- Closes a spindle housing, carries its motor and feeds vacuum into the turning shaft. Datum: barrel's rear face and shaft axis, positive rearward; y up.
- Barrel: 122 mm bore; M4 threads on 131 mm at 30°, 90°, 150°, 210° and 330°; dowel at 270°.
- Shaft tail: 17 mm, ends at 18 mm; seal 17 × 26 × 7.
- Large pulley: ends at 20 mm, with a 33 mm recess 10 mm deep. Belt: 25 mm wide, to 19.3 mm; outer radii 21.8 and 11.3 mm.
- Motor axis: y = −32.8, adjustable ±1.5 mm; its 24 mm pulley hub passes through.
- Motor slide, seated at 25 mm: M4 screws at x = ±37, y = −16.8 and −32.8; 4 mm dowels at x = ±37, y = −43.8.
- Fittings: M5 vacuum elbow, M12 cable gland, M4 earth screw.
- Loads: 190 N belt pull, 0.8 bar vacuum.
- The belt loop must stay open during fitting.
- Yearly need: 150.

Most faces are round about the shaft, so the cap is turned from 6061-T6; the belt well and motor opening are then milled.

A 121.9 mm spigot centres it and carries an O-ring. The shaft seal sits in a 31 mm post that enters the pulley's 33 mm recess with 1 mm clearance all round. This puts seal and pulley in the same length. Behind the seal, a small chamber joins the M5 port.

The well follows the belt with at least 1.5 mm to spare and holds its loop open while the cap goes on. It is 21 mm deep: the pulley ends 1 mm short of its floor, and 4 mm of metal remains.

The motor opening is 26 mm wide and lengthened by 3 mm for tensioning, leaving 1 mm beside the hub. Two M4 threads over the barrel's rim let the cap be jacked off against the grip of its O-ring.

The model, in CadQuery:

```python
"""Cap."""

import math
import cadquery as cq

LEAD_IN, EDGE = 0.5, 0.3
LIP_LEAD_L, LIP_LEAD_RISE = 1, 0.35  # length and rise of the flat chamfer that leads the lip seal into its seat
PITCH = {3: 0.5, 4: 0.7, 5: 0.8, 12: 1.5, 14: 2, 40: 1.5}
CLEARANCE = {3: 3.4, 4: 4.5, 5: 5.5, 10: 11}
DRILL_POINT = 140
DOWEL_SET = 7
DOWEL_PRESS_D = 3.97
DOWEL_SLIP_D = 4.1
DOWEL_DRILL = 3.8
REAMER_ROOM = 1
THICK_GROOVE_W = 2.7
HOME_ANGLE = 27  # angle of the cable gland, straight behind the home sensor in the barrel, whose lead it passes
TAIL_SEAL_OD = 26
BARREL_BORE = 122
BARREL_SCREWS = 6
RIM_PCD = 131
RIM_ANGLE = 270
CAP_D = 150
CAP_T = 25
CAP_EDGE = 1
CAP_SPIGOT_L, CAP_RING_AT, CAP_GROOVE_DEPTH, CAP_POCKET_D, CAP_POCKET_DEPTH, CAP_SINK_D, CAP_SINK_DEPTH = 7, 3.2, 1.65, 112, 7, 8, 8
LIFT_SINK_DEPTH = 13  # two M4 threads over the barrel's rim, in which the cap's own screws lift it off
POST_D, POST_AT, POST_ROOM_D = 31, 11, 36  # the post holds the tail seal, and stands inside the large pulley
TAIL_SEAT_DEPTH, CHAMBER_D, CHAMBER_DEPTH, PORT_R, PORT_ANGLE, PULLEY_HOLE_D = 7.5, 22, 9, 8, 65, 26
WELL_FLOOR, WELL_GAP = 21, 1.5  # a well of the belt's outline, which holds the slack loop open
SENSOR_LEAD_R, EARTH_AT, CAP_TAP, CAP_PLAY = 46, (58, -10), 9, 0.1
BELT_PITCH = 3
BELT_BACK = 0.8
BIG_TEETH = 44
CENTRES = 32.8
TENSION_TRAVEL = 3
SLIDE_SCREW_X = 74
SLIDE_SCREW_YS = (16, 0)
GUIDE_Y = -11
MOTOR_AT = (0, -CENTRES)
CABLE_GLAND_D = 12  # entry thread, major diameter


def polar(radius, angle):
    return radius * math.cos(math.radians(angle)), radius * math.sin(math.radians(angle))


def bolt_circle(pcd, count, start=0):
    return [polar(pcd / 2, start + 360 * k / count) for k in range(count)]


def turned(outline):
    """A turned piece about the z axis, from its half section as (diameter, z)."""
    return cq.Workplane("XZ").polyline([(d / 2, z) for d, z in outline]).close().revolve(360, (0, 0, 0), (0, 1, 0))


def drilled(d, depth):
    """A blind hole down from z = 0, with the drill's point."""
    return turned([(0, -depth - d / 2 / math.tan(math.radians(DRILL_POINT / 2))), (d, -depth), (d, 0), (0, 0)])


def tap_drill_depth(size, depth):
    return depth + 3 * PITCH[size]


def tapped(size, depth):
    """A blind tapped hole down from z = 0, drilled three pitches deeper than its thread."""
    thread = cq.Workplane("XY").circle(size / 2).extrude(-depth)
    return drilled(size - PITCH[size], tap_drill_depth(size, depth)).union(thread)


def reamed(d, depth):
    """A blind dowel hole down from z = 0, with room under the reamer."""
    bore = cq.Workplane("XY").circle(d / 2).extrude(-depth)
    return drilled(DOWEL_DRILL, depth + REAMER_ROOM).union(bore)


def pitch_radius(teeth):
    return teeth * BELT_PITCH / (2 * math.pi)


def belt_outline(big, small, centres):
    """Two circles, about the axis and straight below it, joined by their tangents."""
    lean = math.degrees(math.asin((big - small) / centres))
    (x0, y0), (x1, y1) = polar(big, -lean), polar(small, -lean)
    return (
        cq.Workplane("XY")
        .moveTo(x0, y0)
        .threePointArc((0, big), (-x0, y0))
        .lineTo(-x1, y1 - centres)
        .threePointArc((0, -centres - small), (x1, y1 - centres))
        .close()
    )


RIM_DOWEL, *RIM_HOLES = bolt_circle(RIM_PCD, BARREL_SCREWS, RIM_ANGLE)
LIFT_HOLES = bolt_circle(RIM_PCD, 2)
SLIDE_SLOTS, SLIDE_GUIDES = ([(side * SLIDE_SCREW_X / 2, y) for y in ys for side in (1, -1)] for ys in (SLIDE_SCREW_YS, [GUIDE_Y]))
SLIDE_HOLES, SLIDE_DOWELS = ([(x, y - CENTRES) for x, y in places] for places in (SLIDE_SLOTS, SLIDE_GUIDES))
GLAND_AT, PORT_AT = polar(SENSOR_LEAD_R, HOME_ANGLE), polar(PORT_R, PORT_ANGLE)
DOWEL_DEPTH = DOWEL_SET + 0.5
CAP_SPIGOT_D = BARREL_BORE - CAP_PLAY
CAP_GROOVE_D = BARREL_BORE - 2 * CAP_GROOVE_DEPTH
CAP_OUTSIDE = [(CAP_SPIGOT_D, -CAP_SPIGOT_L), (CAP_SPIGOT_D, 0), (CAP_D, 0), (CAP_D, CAP_T)]
CAP_INSIDE = [(CAP_POCKET_D, -CAP_SPIGOT_L), (CAP_POCKET_D, CAP_POCKET_DEPTH), (POST_ROOM_D, CAP_POCKET_DEPTH), (POST_ROOM_D, POST_AT),
              (TAIL_SEAL_OD + 2 * LIP_LEAD_RISE, POST_AT), (TAIL_SEAL_OD, POST_AT + LIP_LEAD_L), (TAIL_SEAL_OD, POST_AT + TAIL_SEAT_DEPTH),
              (CHAMBER_D, POST_AT + TAIL_SEAT_DEPTH), (CHAMBER_D, POST_AT + CHAMBER_DEPTH), (0, POST_AT + CHAMBER_DEPTH), (0, CAP_T)]
WELL = (pitch_radius(BIG_TEETH) + BELT_BACK + WELL_GAP, PULLEY_HOLE_D / 2 + EDGE, CENTRES + TENSION_TRAVEL / 2)

cap = (
    turned(CAP_OUTSIDE + CAP_INSIDE[::-1])
    .faces("<Z").edges().chamfer(LEAD_IN)
    .edges(cq.selectors.RadiusNthSelector(-1)).chamfer(CAP_EDGE)
)

groove = (
    cq.Workplane("XY", origin=(0, 0, -CAP_RING_AT - THICK_GROOVE_W / 2))
    .circle(BARREL_BORE / 2)
    .circle(CAP_GROOVE_D / 2)
    .extrude(THICK_GROOVE_W)
)
cap = cap.cut(groove)

cap = (
    cap.faces(">Z").workplane(origin=(0, 0, 0))
    .pushPoints(RIM_HOLES).cboreHole(CLEARANCE[4], CAP_SINK_D, CAP_SINK_DEPTH)
    .pushPoints(LIFT_HOLES).cboreHole(4, CAP_SINK_D, LIFT_SINK_DEPTH)
    .pushPoints([RIM_DOWEL]).hole(DOWEL_SLIP_D)
)

# the belt's well, round the seal's post
well = belt_outline(*WELL).moveTo(0, 0).circle(POST_D / 2).extrude(WELL_FLOOR)
cap = cap.cut(well)

# the motor's pulley passes here, with room to tension the belt
pulley_hole = (
    cq.Workplane("XY")
    .pushPoints([MOTOR_AT])
    .slot2D(TENSION_TRAVEL + PULLEY_HOLE_D, PULLEY_HOLE_D, 90)
    .extrude(CAP_T)
)
cap = cap.cut(pulley_hole)

screw_hole = tapped(4, CAP_TAP).val()
dowel_hole = reamed(DOWEL_PRESS_D, DOWEL_DEPTH).val()
cap = (
    cap.faces(">Z").workplane(origin=(0, 0, 0))
    .pushPoints(SLIDE_HOLES + [EARTH_AT]).eachpoint(lambda loc: screw_hole.moved(loc), combine="cut")
    .pushPoints(SLIDE_DOWELS).eachpoint(lambda loc: dowel_hole.moved(loc), combine="cut")
    .pushPoints([GLAND_AT]).hole(CABLE_GLAND_D, CAP_T)
    .pushPoints([PORT_AT]).hole(5, CAP_T - POST_AT - CHAMBER_DEPTH)  # vacuum port M5
)

result = cap
```
